Under the rear deck of a robotic mower, a 75 g satellite receiver with a patch antenna needs a flat conducting surface beneath it that reaches at least 15 mm past its 60 x 56 mm base on every side. The receiver is bonded to the middle of this surface. Four plastic posts for 2.9 mm screws carry the part, at ±46 mm across and ±36 mm along from its centre. A space of 130 x 110 mm is free around that centre. Jolts reach about 10 g, and the air is damp but sheltered from rain. Yearly need: 60,000 pieces.

The antenna needs a conductor, not a special metal, so galvanised steel strip is enough. Its zinc copes with damp air. The flat part is pierced and blanked from strip.

At 110 x 90 mm it reaches 25 mm past the receiver across and 17 mm along, and still holds the four screw holes 9 mm inside its edges. The holes are 3.4 mm for 2.9 mm screws, which leaves room for the posts' moulding scatter.

A 10 g jolt on the receiver is about 7.4 N. Taken at mid-span over the 92 mm between posts, it gives 7.4 x 92 / 4 = 170 N mm. On a section 90 mm wide and 0.8 mm thick that is about 18 MPa, so no ribs or folded edges are needed. The corners are rounded to 6 mm.

The model, in build123d:

```python
"""Ground plane."""

import math
from build123d import *

SIDES = (1, -1)
PLANE = (110, 90)
PLANE_T = 0.8
PLANE_HOLES = [(s * 46, t * 36) for s in SIDES for t in SIDES]


def tan(degrees):
    return math.tan(math.radians(degrees))


def oblong(x0, x1, y0, y1, r=0):
    return [(x0, y0, r), (x1, y0, r), (x1, y1, r), (x0, y1, r)]


def outline_edges(corners, grow=0, z=0):
    """Lines and arcs through corners (x, y, radius), counter-clockwise, grown outward."""
    spots, turns = [Vector(c[0], c[1], z) for c in corners], []
    for k, corner in enumerate(corners):
        a, b = (spots[k] - spots[k - 1]).normalized(), (spots[(k + 1) % len(spots)] - spots[k]).normalized()
        angle = math.atan2(a.cross(b).Z, a.dot(b))
        out = Vector(a.Y + b.Y, -a.X - b.X).normalized()
        tip = spots[k] + out * (grow / math.cos(angle / 2))
        r = max(corner[2] + math.copysign(1, angle) * grow, 0.3) if len(corner) > 2 and corner[2] else 0
        leg = r * abs(math.tan(angle / 2))
        turns.append((tip - a * leg, tip - out * math.copysign(r / math.cos(angle / 2) - r, angle), tip + b * leg))
    edges = []
    for k, (start, middle, end) in enumerate(turns):
        edges.append(Edge.make_line(turns[k - 1][2], start))
        if (end - start).length > 1e-6:
            edges.append(Edge.make_three_point_arc(start, middle, end))
    return edges


def outline(corners, grow=0, z=0):
    return Wire(outline_edges(corners, grow, z))


def stepped(corners, *levels):
    """A solid through one outline at several levels (grow, z); its sides are true planes and cones."""
    rims = [outline_edges(corners, *level) for level in levels]
    faces = [Face(Wire(rims[0])), Face(Wire(rims[-1]))]
    for a, b in (pair for low, high in zip(rims, rims[1:]) for pair in zip(low, high)):
        if a.geom_type == GeomType.LINE:
            faces.append(Face(Wire.make_polygon([a @ 0, a @ 1, b @ 1, b @ 0])))
        elif abs(a.arc_center.X - b.arc_center.X) + abs(a.arc_center.Y - b.arc_center.Y) < 1e-6:
            faces.append(Face.revolve(Edge.make_line(a @ 0, b @ 0), math.degrees(a.length / a.radius), Axis(a.arc_center, (a % 0).cross(a % 0.5))))
        else:
            faces.append(Face.make_surface_from_curves(a, b))
    return Solid(Shell(faces)).fix()


def prism(corners, z0, z1, draft=0, grow=0):
    """The outline at z0, extruded to z1; it narrows by the draft on the way."""
    if not draft:
        return Solid.extrude(Face(outline(corners, grow, z0)), (0, 0, z1 - z0))
    return stepped(corners, (grow, z0), (grow - abs(z1 - z0) * tan(draft), z1))


def peg(d, z0, z1, at=(0, 0), draft=0):
    """A round of diameter d at z0 that runs to z1; it narrows by the draft on the way."""
    foot, high = Plane((at[0], at[1], z0), x_dir=(1, 0, 0), z_dir=(0, 0, z1 - z0)), abs(z1 - z0)
    return Solid.make_cone(d / 2, d / 2 - high * tan(draft), high, foot) if draft else Solid.make_cylinder(d / 2, high, foot)


with BuildPart() as plane:
    add(prism(oblong(-PLANE[0] / 2, PLANE[0] / 2, -PLANE[1] / 2, PLANE[1] / 2, 6), 0, PLANE_T))
    add([peg(3.4, 0, PLANE_T, at) for at in PLANE_HOLES], mode=Mode.SUBTRACT)

result = plane.part
```
